- Purpose: the body of a walking robot's foot. It joins sole and ankle hinge and houses the motor that tilts the foot. Four a year, each usable left or right.
- Datum: the ankle pitch axis, sideways; x sideways, y back, z up, in mm.
- Sole: a flat plate with its top at z = -17, 50 wide, from y = -65 to 58. Its M2 screws come up at (±9, -56), into a nut strip, and at (±14, 11).
- Hinge straps: on side faces at x = ±25; M2 screws at y = -28 and -38, z = ±3.25; 2.5 dowels at y = -25 and -39, z = 0.
- Motor: lies crosswise on two posts, whose M2.5 screws come up through the sole at y = -39.2 and 8.8, x = 3.3 or -3.3.
- Ankle bracket: 50 wide, with 2 mm side walls. It swings 31° each way and must land on a floor at z = -15, about 9.5 from the axis, with up to 440 N. A three-lobed bearing flange on its front reaches to y = -23.8; its lowest lobe, 7.6 wide, ends at z = 27.7 with the bracket upright, and dips 1.5 below the instep's top when the toe is up.
- In the right foot, the motor's lead with its plug enters from the outer side, through a 9 mm hole that then takes a grommet.

Strap faces 50 mm apart and a floor 2 mm thick suggest rectangular tube laid lengthwise. A piece of 50 × 30 × 2 mm 6061-T6, 80 mm long, gives floor, sides and instep in one. It is sawn, and the side profile is milled halfway from each side.

In front the side walls stay as a toe box, which holds the strap screws in 2 mm of thread. Its cheeks slope from the instep down to 8 mm at the toe. Behind y = -15 the walls are gone and only the floor runs on, so the ankle bracket can swing between its stops.

The floor is whole under the motor, which clears it by 0.6 mm. The bracket's side walls land along its edges, and the sole backs it there.

A 36 mm square opening under the motor would save 7 g, but would be too weak behind the axis. With the foot in the air and the toe down, a stalled motor lands the bracket at y = 9.5 with about 330 N, 24.5 mm behind the side walls: 8.1 N m. The two strips left beside the opening, each 7 mm wide, would yield at 2.6 N m, and the sole, with its nearest screw in front at y = -39.2, would bend away under them.

Even the whole floor, alone, would be at 243 MPa, close to its yield of 276. So two more M2 screws come up through the sole into the floor at (±20, -18), and floor and sole share the load at about 140 MPa, half of yield. The screws are 4 mm long and end flush with the floor, clear of the motor. The sole's designer is asked for their two holes, 2.4 mm with a 4.5 mm sink.

A shallow notch in the instep clears the bearing flange when the toe is up. Strap, post and lead holes are repeated on both sides, so one frame fits either leg.

The model, in build123d:

```python
"""Foot frame. Drawn about the ankle pitch axis: a toe box with sloping cheeks, and its floor running back under the servo."""

from build123d import *

SOLE = 20                        # ankle pitch axis to the ground
M2 = 2
M2_CLEAR = 2.4
M25_CLEAR = 2.9
GRIP = 0.02
DOWEL_D = 2.5
DOWEL_SLIP = DOWEL_D + GRIP
SERVO_L = 40.6
SERVO_END = 10
LUG_Z = 26.6
LUG_PITCH = 48
SERVO_MID = SERVO_L / 2 - SERVO_END
LUG_X = (SERVO_MID - LUG_PITCH / 2, SERVO_MID + LUG_PITCH / 2)
HORN_Z = 38.1
HORN_T = 3.8
HORN_FACE = HORN_Z + HORN_T
POST_HOLE = 7.5
PIN_SHOULDER = 1.7
LEVER_FACE = HORN_FACE + PIN_SHOULDER
PIN_SPACER = 1.8
STRAP_ROWS = (28, 38)
STRAP_GAUGE = 6.5
STRAP_DOWELS = ((25, 0), (39, 0))
TUBE_W = 50
WALL = 2
HALF_W = TUBE_W / 2
LANE = HALF_W - WALL - PIN_SPACER - LEVER_FACE      # bottom of a crosswise servo, from the tube's middle
FOOT_H, SOLE_T, PAD_T = 30, 2, 1
FOOT_BOTTOM = PAD_T + SOLE_T - SOLE
FOOT_FLOOR, FOOT_TOP = FOOT_BOTTOM + WALL, FOOT_BOTTOM + FOOT_H
TOE, TOE_RISE, INSTEP, INSTEP_BACK, FOOT_END = -64, 8, -48, -32, 16
FOOT_SERVO_Y = -25.5
TOE_STRIP_Y = -56
TOE_GAUGE = 18
HEEL_SCREWS = ((-14, 11), (14, 11))
MID_SCREWS = ((-20, -18), (20, -18))                 # where the side walls end, so that the sole bears the bracket's landing with the floor
FOOT_LEAD_HOLE, FOOT_LEAD_D = (-48.5, -4.5), 9       # passes the plug, and takes a grommet
POST_OFFSET = -(LANE + LUG_Z - POST_HOLE)
FOOT_POST_HOLES = [(i * POST_OFFSET, FOOT_SERVO_Y + x) for i in (-1, 1) for x in LUG_X]
X, Y, Z = Vector(1, 0, 0), Vector(0, 1, 0), Vector(0, 0, 1)
BELOW = (Align.CENTER, Align.CENTER, Align.MAX)


def side(x):
    """Sketch plane across x, drawn in (y, z); it extrudes toward +x."""
    return Plane.YZ.offset(x)


def front(y):
    """Sketch plane across y, drawn in (x, z); it extrudes toward -y."""
    return Plane.XZ.offset(-y)


def outline(*points, mode=Mode.ADD):
    """A polygon in the current sketch; a third number rounds that corner."""
    corners = [Vector(p[0], p[1]) for p in points]
    face = Face(Wire.make_polygon(corners))
    for p, corner in zip(points, corners):
        if len(p) == 3:
            face = face.fillet_2d(p[2], [face.vertices().sort_by_distance(corner)[0]])
    add(face if face.normal_at().Z > 0 else -face, mode=mode)


def holes(points, out, d, depth, sink=0):
    """Holes from points on a face that looks along `out`, with a 90 degree sink of that diameter."""
    with Locations(*[Plane(origin=p, z_dir=out).location for p in points]):
        Cylinder(d / 2, depth, align=BELOW, mode=Mode.SUBTRACT)
        if sink:
            Cone(d / 2, sink / 2, (sink - d) / 2, align=BELOW, mode=Mode.SUBTRACT)


def strap_holes():
    return [(row, i * STRAP_GAUGE / 2) for row in STRAP_ROWS for i in (-1, 1)]


def on_wall(centre, out, along, points):
    """A hole pattern laid on a wall, its first number along `along`."""
    return [Vector(centre) + along * a + out.cross(along) * b for a, b in points]


def strap_seat(centre, out, along, d=M2):
    holes(on_wall(centre, out, along, strap_holes()), out, d, WALL)
    holes(on_wall(centre, out, along, STRAP_DOWELS), out, DOWEL_SLIP, WALL)


def box_tube(plane, width, depth, length):
    with BuildSketch(plane) as section:
        Rectangle(width, depth)
        Rectangle(width - 2 * WALL, depth - 2 * WALL, mode=Mode.SUBTRACT)
    extrude(section.sketch, amount=length)


def toe_screws(z):
    return [(i * TOE_GAUGE / 2, TOE_STRIP_Y, z) for i in (-1, 1)]


with BuildPart() as frame:
    box_tube(front(FOOT_END).shift_origin((0, FOOT_END, FOOT_BOTTOM + FOOT_H / 2)), TUBE_W, FOOT_H, FOOT_END - TOE)
    with BuildSketch(side(-HALF_W)):
        outline((TOE, FOOT_BOTTOM), (FOOT_END, FOOT_BOTTOM), (FOOT_END, FOOT_FLOOR), (-18.5, FOOT_FLOOR, 5.2), (-22, -6), (-22, 0), (-24, 4.5), (-28, 6),
                (INSTEP_BACK, FOOT_TOP - WALL), (INSTEP_BACK, FOOT_TOP), (INSTEP, FOOT_TOP), (TOE, FOOT_BOTTOM + TOE_RISE))
    extrude(amount=TUBE_W, mode=Mode.INTERSECT)
    with BuildSketch(Plane.XY.offset(FOOT_TOP)):        # clears the roll flange when the toe is up
        with Locations((0, INSTEP_BACK)):
            RectangleRounded(14, 9, 4.2)
    extrude(amount=-WALL, mode=Mode.SUBTRACT)
    holes([(x, y, FOOT_FLOOR) for x, y in FOOT_POST_HOLES], Z, M25_CLEAR, WALL)
    holes(toe_screws(FOOT_FLOOR), Z, M2_CLEAR, WALL)
    holes([(x, y, FOOT_FLOOR) for x, y in HEEL_SCREWS + MID_SCREWS], Z, M2, WALL)
    for i in (-1, 1):
        strap_seat((i * HALF_W, 0, 0), X * i, -Y)
        holes([(i * HALF_W, *FOOT_LEAD_HOLE)], X * i, FOOT_LEAD_D, WALL)

result = frame.part
```
